One frame must hold everything behind a kiosk robot's face. Datum: foot of the face plane, (x, height).

- Head: 251 mm wide inside, floor 3 mm up, roof 180 mm up, corner radius 32.6 mm. M5 neck bolts rise at x ±60, depths 42 and 92; cables at depth 69, 25 mm way. M4 spacers from the back wall meet the frame at (±76, 163), depth 25.
- Face: M4 screws at (±76, 173), (±111, 45); props at (±25.5, 141).
- Cameras at (0, 31), (0, 85), (0, 118): M2.5 at ±(14, 14), plug behind.
- Ring light round (0, 31): M3 at ±(30, -11), lead at (-21, 0).
- Eye boards at (±60, 99): M3 at (0, -28), (0, 10), lead at (0, -10).
- Rear board at (-62, 130): M3 at (±40, ±23).
- A 33 mm duct passes at (72, 35.5); sensor leads at (0, 150).

Pull: 35 N at height 183. 1,000 a year.

Cameras, lights and face must keep their places to one another, so they share one plate: 5052 aluminium, 2 mm thick, laser-cut with all its holes in one setting and folded once.

The plate stands 23 mm behind the face plane, where its rear side meets the spacers. It is 240 mm wide, more than 5 mm clear of the head at each side. A foot 180 mm wide runs 82 mm back along the floor, with press-in M5 nuts for the neck bolts. The 35 N pull gives 6.3 N m at the fold, or 53 MPa over its width; the spacers relieve it further.

A slot in the foot, 32 mm wide and open to the rear, lets the frame draw out forward past the cables. Standoffs are pressed in, so boards go on from either side with screws alone. The face's two upper M4 standoffs sit 6 mm from the plate's top edge, 2 mm short of the usual 8, and the roof leaves no room for a taller plate. Left free, that edge would bulge, so the press tool has a stop that bears on it while they go in. Leads pass in 12 and 16 mm grommet holes, and the duct in a 37 mm one.

The part in build123d (millimetres):

```python
"""Carrier. Its origin is the brief's datum; y is height and z points forward out of the face, so depths are negative z."""

from build123d import *

THICK = 2
CLEAR = {2.2: 2.5, 2.5: 2.8, 2.9: 3.2, 3: 3.4, 4: 4.5, 5: 5.5, 6: 6.6}
CLINCH_HOLE = {3: 4.2, 4: 5.4, 5: 6.4, 6: 8.7}
STANDOFF_HOLE, BOARD_POST_D, FACE_POST_D = 4.2, 5.4, 7.1  # barrels of self-clinching standoffs: M2.5 and M3, heavy M3, M4
SMALL_WAY = 12
PLUG_WAY = 16


def grid(xs, ys):
    return [(x, y) for x in xs for y in ys]


def pair(half, middle=0):
    return middle - half, middle + half


HEAD_BOARD_AT = (-62, 130)
HEAD_BOARD_HOLES = grid(pair(40), pair(23))
EYE_BOARD_Y = 99
EYE_BOARD_HOLES = [(0, -28), (0, 10)]
EYE_PLUG = (0, -10)
RING_HOLES = [(-30, 11), (30, -11)]
RING_PLUG = (-21, 0)
HEAD_WALL = 3
HEAD_AXIS_Z = -69  # cable way
NECK_BOLTS, NECK_WAY = grid(pair(60), (-42, -92)), 25
SPACERS = grid(pair(76), (163,))
BROW_Y = 173
BROW_PITCH = 152
JAW_SCREWS = grid(pair(111), (45,))
EYES = pair(60)
EYE_CAMERAS = (85, 118)
CAMERA_HOLES = [(-14, -14), (14, 14)]
MOUTH_Y = 31
NOSE_Y = 146
NOSE_PROPS = grid(pair(25.5), (NOSE_Y - 5,))  # take a forehead's push to the carrier
SENSOR_WAY_Y = 150
CARRIER_Z, CARRIER_W, CARRIER_H, CARRIER_FOOT = -23, 240, 179, (180, 82)
FAN_AT = (72, 35.5)
DUCT_MOUTH = 32
BROW_SCREWS = grid(pair(BROW_PITCH / 2), (BROW_Y,))


def level(z):
    return Plane.XY.offset(z)


def upright(y):
    return Plane.XZ.offset(-y)


def far_face(line, t):
    """The corners of a sheet's other face, t to the left of line."""
    ways = [(Vector(b) - Vector(a)).normalized() for a, b in zip(line, line[1:])]
    lefts = [Vector(-w.Y, w.X) for w in ways]
    mitres = [(a + b) / (1 + a.dot(b)) for a, b in zip(lefts[:1] + lefts, lefts + lefts[-1:])]
    return [tuple(Vector(p) + m * t)[:2] for p, m in zip(line, mitres)]


def bent(line, t, r=None):
    """Section of bent sheet: one face runs along line, the metal lies to its left, and r is the inner radius."""
    r, other = r or t, far_face(line, t)
    with BuildSketch() as section:
        Polygon(*line, *reversed(other), align=None)
        for a, b, c, d in zip(line, line[1:], line[2:], other[1:]):
            turns_left = (Vector(b) - Vector(a)).cross(Vector(c) - Vector(b)).Z > 0
            for corner, radius in zip((b, d), (r + t, r) if turns_left else (r, r + t)):
                fillet(section.vertices().sort_by_distance((*corner, 0))[0], radius)
    return section.sketch


def oval(width, height):
    with BuildSketch() as outline:
        SlotOverall(max(width, height), min(width, height), rotation=90 * (height > width))
    return outline.sketch


def holes(plane, d, points, depth=4):
    """Round holes that reach depth to both sides of the plane."""
    with BuildSketch(plane) as circles:
        with Locations(*points):
            Circle(d / 2)
    extrude(circles.sketch, amount=depth, both=True, mode=Mode.SUBTRACT)


def window(plane, outline, depth=4):
    extrude(plane * outline, amount=depth, both=True, mode=Mode.SUBTRACT)


def camera_seat(plane, at):
    """Holes for a camera's standoffs and its plug."""
    holes(plane, STANDOFF_HOLE, [(at[0] + x, at[1] + y) for x, y in CAMERA_HOLES])
    holes(plane, PLUG_WAY, [at])


def ring_seat(plane, at):
    """Holes for a ring light's standoffs and its lead."""
    holes(plane, STANDOFF_HOLE, [(at[0] + x, at[1] + y) for x, y in RING_HOLES])
    holes(plane, SMALL_WAY, [(at[0] + RING_PLUG[0], at[1] + RING_PLUG[1])])


FACE_STANDOFFS = BROW_SCREWS + JAW_SCREWS + NOSE_PROPS
EYE_STANDOFFS = [(x + u, EYE_BOARD_Y + v) for x in EYES for u, v in EYE_BOARD_HOLES]
EYE_WAYS = [(x + EYE_PLUG[0], EYE_BOARD_Y + EYE_PLUG[1]) for x in EYES]
HEAD_BOARD_STANDOFFS = [(HEAD_BOARD_AT[0] + x, HEAD_BOARD_AT[1] + y) for x, y in HEAD_BOARD_HOLES]

plate, foot = level(CARRIER_Z), upright(HEAD_WALL)
x, heel, low = CARRIER_W / 2, CARRIER_FOOT[0] / 2, 16
with BuildPart() as carrier:
    line = [(HEAD_WALL, CARRIER_Z - CARRIER_FOOT[1]), (HEAD_WALL, CARRIER_Z), (low, CARRIER_Z)]
    extrude(Plane.YZ * bent(line[::-1], THICK), amount=heel, both=True)
    with BuildSketch(plate) as outline:
        Polygon((-heel, low), (heel, low), (x - 15, low), (x, low + 20), (x, CARRIER_H), (-x, CARRIER_H), (-x, low + 20), (15 - x, low), align=None)
        fillet(outline.vertices().group_by(Axis.Y)[-1], 32)
    extrude(amount=-THICK)
    for y in (*EYE_CAMERAS, MOUTH_Y):
        camera_seat(plate, (0, y))
    ring_seat(plate, (0, MOUTH_Y))
    holes(plate, STANDOFF_HOLE, EYE_STANDOFFS)
    holes(plate, BOARD_POST_D, HEAD_BOARD_STANDOFFS)
    holes(plate, FACE_POST_D, FACE_STANDOFFS)  # a stop holds the plate's top edge while the upper two are pressed in
    holes(plate, CLEAR[4], SPACERS)
    holes(plate, SMALL_WAY, EYE_WAYS)
    holes(plate, PLUG_WAY, [(0, SENSOR_WAY_Y)])
    holes(plate, DUCT_MOUTH + 5, [FAN_AT])
    holes(foot, CLINCH_HOLE[5], NECK_BOLTS)
    window(foot * Pos(0, HEAD_AXIS_Z - CARRIER_FOOT[1] / 2), oval(NECK_WAY + 7, CARRIER_FOOT[1] + NECK_WAY + 7))  # open to the rear, so that it draws out past the cables

result = carrier.part
```
